A resin spigot on a rotating rectifier is kept in its rotor by one screw. The spigot needs a metal thread near its end.

Datum: the thread's mouth, 3 mm inside the spigot's end.

- Screw: M5, entering 4.6 mm past the datum, tightened to 2 N m (about 2 kN). It is earthed.
- A live metal part lies on the same axis, 9.7 mm behind the datum. At least 1.5 mm of resin must remain in front of it.
- The spigot is 11.7 mm across here and needs at least 1.5 mm of resin all round.
- Resin is pressed round the part at about 150 °C and must not get into the thread from behind.
- The part must neither turn nor pull out.
- 20,000 a year.

Free-cutting brass, turned from bar in one set-up, suits a small threaded part in these numbers. I make it 8 mm across and 7.7 mm long, which leaves 2 mm of resin before the live part and about 1.9 mm round the side.

The buried end is closed by a 0.8 mm wall, so resin stays out and the screw cannot pass. Its edge is rounded by 0.8 mm. The hole is 6.9 mm deep: 5.7 mm of M5 thread, then 1.2 mm of plain hole for the tap's tip. The screw stops 2.3 mm off the floor.

A groove 2 mm wide and 6.6 mm in diameter holds against pull-out, and a knurl, drawn plain, against turning. The groove leaves 14.6 mm² round the thread, so 2 kN gives at most 137 MPa.

The part in build123d (millimetres):

```python
"""Foot insert. Earthed: takes a mounting screw at the end of a foot, as the spigot is called here."""

from build123d import *

MOUNT_D, MOUNT_PITCH = 5, 0.8  # ISO 261 M5: mounting screw
PLATE_T = 1.5
AIR_GAP = 1  # height of a live insert's collar; this part has none
FOOT_H = 24
FOOT_BORE_DEPTH = 3  # leaves the closed insert room for its thread and the tap
INSERT_D = 8
LIVE_GROOVE_D, FOOT_GROOVE_D, GROOVE_W = 7.2, 6.6, 2
COLLAR_D = 10  # live inserts only
END_WALL, END_R = 0.8, 0.8  # buried ends are closed against resin and screw tips, and rounded
BARRIER = 2  # resin between the live and the earthed insert of a foot
STUD_ROOM = 12  # for a diode's stud, which passes a plate (PLATE_T) and screws into the live part behind this one
MOUTH_CHAMFER = 0.2
FOOT_FLOOR = FOOT_H - FOOT_BORE_DEPTH
STUD_HOLE_L = STUD_ROOM - PLATE_T
STUD_INSERT_L = STUD_HOLE_L + END_WALL
FOOT_INSERT_L = FOOT_FLOOR - BARRIER - STUD_INSERT_L
FOOT_HOLE_L = FOOT_INSERT_L - END_WALL
TAP_ROOM = 1.5  # pitches of plain hole under a tap's tip
FOOT_THREAD_L = FOOT_HOLE_L - TAP_ROOM * MOUNT_PITCH
UP = (Align.CENTER, Align.CENTER, Align.MIN)


def edges_at(builder, z):
    return [edge for edge in builder.edges().filter_by(Plane.XY) if abs(edge.center().Z - z) < 0.001]


def insert_blank(length, live, closed):
    """An insert's outside. A live one, which this is not, also has a collar."""
    with BuildPart() as blank:
        with BuildSketch(Plane.XZ):
            Rectangle(INSERT_D / 2, length, align=Align.MIN)
            with Locations((INSERT_D / 2, length / 2)):
                Rectangle(INSERT_D - (LIVE_GROOVE_D if live else FOOT_GROOVE_D), GROOVE_W, mode=Mode.SUBTRACT)
        revolve(axis=Axis.Z)
        if live:
            Cylinder(COLLAR_D / 2, AIR_GAP, align=UP)
        if closed:
            fillet(edges_at(blank, length), END_R)
    return blank.part


FOOT_BLANK = insert_blank(FOOT_INSERT_L, live=False, closed=True)


def mouth(insert, z=0):
    return min(edges_at(insert, z), key=lambda edge: edge.radius)


with BuildPart() as insert:
    add(FOOT_BLANK)
    Cylinder((MOUNT_D - MOUNT_PITCH) / 2, FOOT_HOLE_L, align=UP, mode=Mode.SUBTRACT)
    Cylinder(MOUNT_D / 2, FOOT_THREAD_L, align=UP, mode=Mode.SUBTRACT)
    chamfer(mouth(insert), MOUTH_CHAMFER)

result = insert.part
```
